- Plugs the middle pole of an overload relay into its contactor; 63 A continuous, 5 kA fault behind a 125 A fuse.
- Datum: axis of the rivet that joins it to the relay, and the contactor terminal's centre line for x.
- Contactor: box terminal for a blade 13 x 2.5 mm, underside 19.7 mm above the rivet axis. Its face is 12.2 mm beyond the axis, and it needs 12.5 mm of free blade.
- Relay: an upright copper stub, 9 mm high, with its right face at x 5.7. It ends 4.5 mm beyond the axis; 3 mm rivet.
- Insulating hood round both: walls at x -8.9 and 17.8, roof 22.8 above the axis. Its floor, 5.9 below, rises 4.5 mm in 16 mm, starting 3.8 mm before the axis.
- The hood slides on over the blade afterwards, through a slot 13.4 x 2.9 mm.
- Quantity: 100,000 a year.

The relay's stub stands upright and the contactor wants a flat blade 19.7 mm higher, so the part is an angle: a tab beside the stub, one bend, and a tongue 13 mm wide. It is stamped from 2.5 mm copper ETP, the thickness the terminal takes, and tinned for a lasting contact.

The tab is 9 mm wide, so 63 A / 22.5 mm² = 2.8 A/mm². The bend has an inner radius of 2.5 mm, one thickness, which copper takes without cracking.

The bend runs along the plugging direction. A 3 mm relief separates the bend from the full-width tongue, which would otherwise tear or distort there.

The tab's lower corners have a 4.4 mm radius. A square one would run about 0.9 mm into the hood's sloping floor. The tip's corners, with 4 mm radius, lead the blade into the terminal.

CAD program (OpenSCAD, mm):

```openscad
// Middle blade, in the relay's coordinates: the rivet axis lies at y 37.8, z 47.3.
// x is counted from the terminal's centre line; the blade plugs in toward +y, and z is up.

$fn = 96;

eps = 0.01;
LINE_X = [3.2, 5.7];
BLADE_W = 13;
BLADE_T = 2.5;
BLADE_R = 2.5;
BLADE_Z = 67;
BLADE_TIP = 62.5;
BLADE_LEAD = 4;
// where the blade is riveted to the relay's stub
TAB_Y = [33.3, 42.3];
TAB_Z = [42.8, 51.8];
TAB_R = 4.4;
// as (y, z)
BLADE_RIVET = [(TAB_Y[0] + TAB_Y[1]) / 2, (TAB_Z[0] + TAB_Z[1]) / 2];
BLADE_HOLE = 3.1;

// The middle of the blade's tab in x, which lies on that side of the relay's stub (1 is right).
function tab_x(side) = (LINE_X[0] + LINE_X[1]) / 2 + side * BLADE_T;

x = tab_x(1);
half = BLADE_W / 2;
top = BLADE_Z + BLADE_T;

// As (x, y), with a relief beside the bend; it starts inside the bent strip.
module middle_tongue() {
    relief = LINE_X[1] - BLADE_R - 0.5;
    neck = TAB_Y[1] + 3;
    start = TAB_Y[1] - 1;

    translate([-half, start])
        square([half + relief, neck - start + 1]);
    hull() {
        translate([-half, neck])
            square([BLADE_W, 1]);
        for (side = [-1, 1])
            translate([side * (half - BLADE_LEAD), BLADE_TIP - BLADE_LEAD])
                circle(BLADE_LEAD);
    }
}

// The area under a rounded bend, as (x, z).
module under_bend(radius, over = 0) {
    bend = [x - BLADE_T / 2 - BLADE_R, BLADE_Z - BLADE_R];
    left = -half - over;
    low = TAB_Z[0] - eps - over;

    hull() {
        translate(bend)
            circle(radius);
        polygon([
            [left, low],
            [bend[0] + radius, low],
            bend,
            [left, bend[1] + radius]
        ]);
    }
}

// The section of the bent strip, across the full width of the blade, as (x, z).
module strip() {
    difference() {
        under_bend(BLADE_R + BLADE_T);
        under_bend(BLADE_R, over = 1);
    }
}

// The riveted tab seen along x, as (y, z).
module tab_outline() {
    difference() {
        hull() {
            for (y = [TAB_Y[0] + TAB_R, TAB_Y[1] - TAB_R])
                translate([y, TAB_Z[0] + TAB_R])
                    circle(TAB_R);
            translate([TAB_Y[0], top])
                square([TAB_Y[1] - TAB_Y[0], 1]);
        }
        translate(BLADE_RIVET)
            circle(d = BLADE_HOLE);
    }
}

union() {
    translate([0, 0, BLADE_Z])
        linear_extrude(BLADE_T)
            middle_tongue();

    intersection() {
        translate([0, TAB_Y[1] + 1, 0])
            rotate([90, 0, 0])
                linear_extrude(TAB_Y[1] - TAB_Y[0] + 2)
                    strip();
        translate([-half - 1, 0, 0])
            rotate([90, 0, 90])
                linear_extrude(half + x + BLADE_T / 2 + 2)
                    tab_outline();
    }
}
```
